We need the hand lever for a quick-firing air valve. Datum: the stem's axis, and the plane where the lever's underside sits.

The stem is 11.92 mm round with two flats 8.5 mm apart, 3 mm high from the datum plane; the lever points along the flats. An M8 nut and a 16 mm washer clamp it from above.

A fixed brass lug, 9 mm wide and 3.4 mm high, stands 12 to 17 mm from the axis, opposite the open lever. It must stop the lever at both ends of a 90 degree swing, anticlockwise to open.

When open, the lever lies along a barrel whose surface is 25 mm below the plane. From 40 mm out, gloved fingers need 33 mm between them. Turning takes up to 8 N m, at no more than 120 N. The tip takes 150 N against the stop. Wet conditions; 4,000 a year.

A flat lever would leave only 25 mm for the fingers, so the arm is cranked: up at 40 degrees, then on at 10. It ends about 119 mm out. With the hand 85 mm from the stem, 8 N m takes 94 N.

The head is a quadrant with two shoulders a quarter turn apart. The lug meets one when shut and the other when open, so no separate stops are needed. A pull of 150 N at the tip puts about 1.3 kN on the lug and bends the shoulder's root to some 200 MPa. I therefore use S355, 3.42 mm thick. The arm, 19 mm wide, sees about 75 MPa in bending.

The hole copies the stem's two flats with 0.25 mm of play. The strip is 0.4 mm thicker than the flats are high, so the nut clamps the lever and not the stem's step. It is laser cut, bent, tumbled to take off sharp edges, and zinc plated.

The part in CadQuery (millimetres):

```python
"""Lever."""

import math

import cadquery as cq

EDGE = 0.5  # the tip's two roundings stop this far short of its middle
STRAP_T, STRAP_R = 3.42, 3.5  # 10 gauge, and the inner radius of its bends
STEM_D = 11.92
STEM_FLATS = 8.5
LUG_W = 9
HEAD_R, STOP_REACH, ARM_W, HOLE_PLAY = 11, 15.5, 19, 0.25
HEAD_L, RAMP_L, ARM_L = 19, 22, 84
RAMP_ANGLE, ARM_ANGLE = 40, 10  # rise of the arm


def lever_line():
    """Corners of the lever's middle line, in (x, z)."""
    ramp, arm = math.radians(RAMP_ANGLE), math.radians(ARM_ANGLE)
    knee = (HEAD_L, STRAP_T / 2)
    elbow = (knee[0] + RAMP_L * math.cos(ramp), knee[1] + RAMP_L * math.sin(ramp))
    tip = (elbow[0] + ARM_L * math.cos(arm), elbow[1] + ARM_L * math.sin(arm))
    return [(HEAD_R, STRAP_T / 2), knee, elbow, tip]


def strip(points, angles, thickness, radius, width):
    """A bent strip, from the corners of its middle line and the rise of each leg; it bends up, then down."""
    lower, upper = [], []
    for (x, z), before, after in zip(points, angles[:1] + angles, angles + angles[-1:]):
        across = math.radians((before + after) / 2 + 90)
        reach = thickness / 2 / math.cos(math.radians((after - before) / 2))
        dx, dz = reach * math.cos(across), reach * math.sin(across)
        lower.append((x - dx, z - dz))
        upper.append((x + dx, z + dz))

    def bends(a, b):
        near = cq.selectors.NearestToPointSelector
        return near((a[0], 0, a[1])) + near((b[0], 0, b[1]))

    return (
        cq.Workplane("XZ")
        .polyline(lower + upper[::-1])
        .close()
        .extrude(width / 2, both=True)
        .edges(bends(upper[1], lower[2]))
        .fillet(radius)
        .edges(bends(lower[1], upper[2]))
        .fillet(radius + thickness)
    )


def lever_head():
    """A quadrant between two shoulders, which meet a lug at -y a quarter turn apart."""
    lug = LUG_W / 2
    shoulder = math.sqrt(HEAD_R**2 - lug**2)
    middle = HEAD_R / math.sqrt(2)
    near = cq.selectors.NearestToPointSelector
    head = (
        cq.Workplane("XY")
        .moveTo(-STOP_REACH, lug)
        .lineTo(-shoulder, lug)
        .threePointArc((-middle, -middle), (lug, -shoulder))
        .lineTo(lug, -STOP_REACH)
        .lineTo(HEAD_R, -STOP_REACH)
        .lineTo(HEAD_R, -HEAD_R)
        .lineTo(HEAD_L - 3, -ARM_W / 2)
        .lineTo(HEAD_L - 3, ARM_W / 2)
        .lineTo(HEAD_R, HEAD_R)
        .lineTo(-STOP_REACH, HEAD_R)
        .close()
        .extrude(STRAP_T)
        .edges(near((-STOP_REACH, HEAD_R, STRAP_T / 2)) + near((HEAD_R, -STOP_REACH, STRAP_T / 2)))
        .fillet(2)
    )
    hole = (
        cq.Workplane("XY")
        .circle((STEM_D + HOLE_PLAY) / 2)
        .extrude(STRAP_T)
        .intersect(cq.Workplane("XY").rect(2 * STEM_D, STEM_FLATS + HOLE_PLAY).extrude(STRAP_T))
    )
    return head.cut(hole)


result = (
    strip(lever_line(), [0, RAMP_ANGLE, ARM_ANGLE], STRAP_T, STRAP_R, ARM_W)
    # the two edges across the thickness at the +x end
    .faces(">X")
    .edges("not |Y")
    .fillet(ARM_W / 2 - EDGE)
    .union(lever_head())
)
```
